- Closes the front and sides of a walker's base. It must come off forward, quickly, for work on the wiring.
- Datum: post centre on the floor plate's top; heights are square to that plate.
- Deck above: underside at 104.5 mm. Its edge is a half round of 198 mm radius centred 42 mm behind the post, then straight to 120 mm behind it. The skirt lies flush with this edge.
- Four threaded lugs, 3 mm thick and 18 mm wide, join its inner face right under the deck. The deck's screws hold them.
- Below: a 20 mm frame tube bows round the front, its top at 10 mm.
- Behind: an upright plate, 139 mm behind the post at floor level and 125 mm at deck level.
- Light knocks from feet and furniture.
- Two a year.

It has to follow a half round and two straight sides, so a single strip does: 1.5 mm DC01, laser-cut flat and rolled between its straight ends. Steel lets the lugs be welded on, and powder coat covers both.

The outer radius is 198 mm, flush with the deck. The strip is 81.5 mm high and starts right under the deck, so its top edge is covered.

Its foot stops 23 mm above the floor plate, 13 mm over the frame tube. Once the screws are out, the skirt can therefore drop a few millimetres and slide forward.

The rear ends are cut on a slant, from 127 mm behind the post at the foot to 120 mm at the top. They roughly follow the upright rear plate and leave 5 to 9 mm to it, so the skirt never has to be forced into a gap.

The model, in CadQuery:

```python
"""Skirt. Goes on last and comes off forward after four screws, which opens the base's front and sides for wiring.

x points to the rear from the post's centre; z = 0 is the skirt's foot, 23 above the floor plate's top.
"""

import cadquery as cq

SHELL_U, SHELL_R, SKIRT_T, SKIRT_FOOT, SKIRT_FOOT_REAR = 42, 198, 1.5, 23, 127
DECK_W, DECK_T, DECK_REAR = 106, 1.5, 120


def shell_outline(r, rear):
    return (
        cq.Workplane("XY")
        .moveTo(SHELL_U, -r)
        .threePointArc((SHELL_U - r, 0), (SHELL_U, r))
        .lineTo(rear, r)
        .lineTo(rear, -r)
        .close()
    )


height = DECK_W - DECK_T - SKIRT_FOOT
rear_cut = (
    cq.Workplane("XZ")
    .polyline([(SKIRT_FOOT_REAR, 0), (SKIRT_FOOT_REAR, height), (DECK_REAR, height)])
    .close()
    .extrude(SHELL_R, both=True)
)
skirt = (
    shell_outline(SHELL_R, SKIRT_FOOT_REAR)
    .extrude(height)
    .cut(shell_outline(SHELL_R - SKIRT_T, SKIRT_FOOT_REAR).extrude(height))
    .cut(rear_cut)
)

result = skirt
```
